A motor's rear end shield, cast in aluminium, has an open 17 mm hole with a ball bearing behind it. Something must close that hole against dust and splashing water (IP54).

- Datum: the shield's flat rear face. A round pilot stands 3 mm proud of it, 25.06 mm in diameter, with the hole through its middle.
- The rotating shaft ends 3.3 mm below the datum and must not be touched.
- Room: 8 mm behind the datum, and 40 mm across.
- The shield can reach 90 °C. There is no load beyond handling, but the closure must not work loose through heating and vibration.
- A workshop must be able to pry it off.
- Quantity: 3,000 a year.

A plain cup over the pilot closes the hole without screws or a seal of its own. I turn it from 6061-T6 bar: it expands like the shield, so the grip hardly changes at 90 °C, where a plastic cap would slowly relax.

The bore is 25.00 mm, 0.06 under the pilot, for a press fit. Even if the pilot did not give at all, the hoop stress would be 70,000 x 0.06 / 25 = 168 MPa, below the alloy's yield. A 0.3 mm chamfer leads it on.

The bore is 3.5 deep over a 3 mm pilot, so the rim lands on the shield's face before the floor meets the pilot. The wall is 2.5 mm and the floor 1.5, giving a cup 30 mm across and 5 high. A 1 mm chamfer breaks its outer edge, and one of 0.3 at the rim gives a thin blade its start for prying.

The model, in FreeCAD:

```python
"""Bearing cover."""

import FreeCAD as App
import Part
from FreeCAD import Vector

REAR_PILOT_D = 25
COVER_D, COVER_H, COVER_FLOOR = 30, 5, 1.5


def half_section(outside, inside):
    """The face of a round piece between its outside and its bore, to revolve about Z."""
    points = [Vector(r, 0, z) for r, z in outside + inside[::-1]]
    return Part.Face(Part.makePolygon(points + points[:1]))


COVER_OUTSIDE = [(COVER_D / 2 - 0.3, 0), (COVER_D / 2, 0.3), (COVER_D / 2, COVER_H - 1), (COVER_D / 2 - 1, COVER_H)]
COVER_INSIDE = [(REAR_PILOT_D / 2 + 0.3, 0), (REAR_PILOT_D / 2, 0.3), (REAR_PILOT_D / 2, COVER_H - COVER_FLOOR),
                (0, COVER_H - COVER_FLOOR)]
outside = COVER_OUTSIDE
inside = COVER_INSIDE + [(0, COVER_H)]

result = half_section(outside, inside).revolve(Vector(0, 0, 0), Vector(0, 0, 1), 360)
Part.show(result)
```
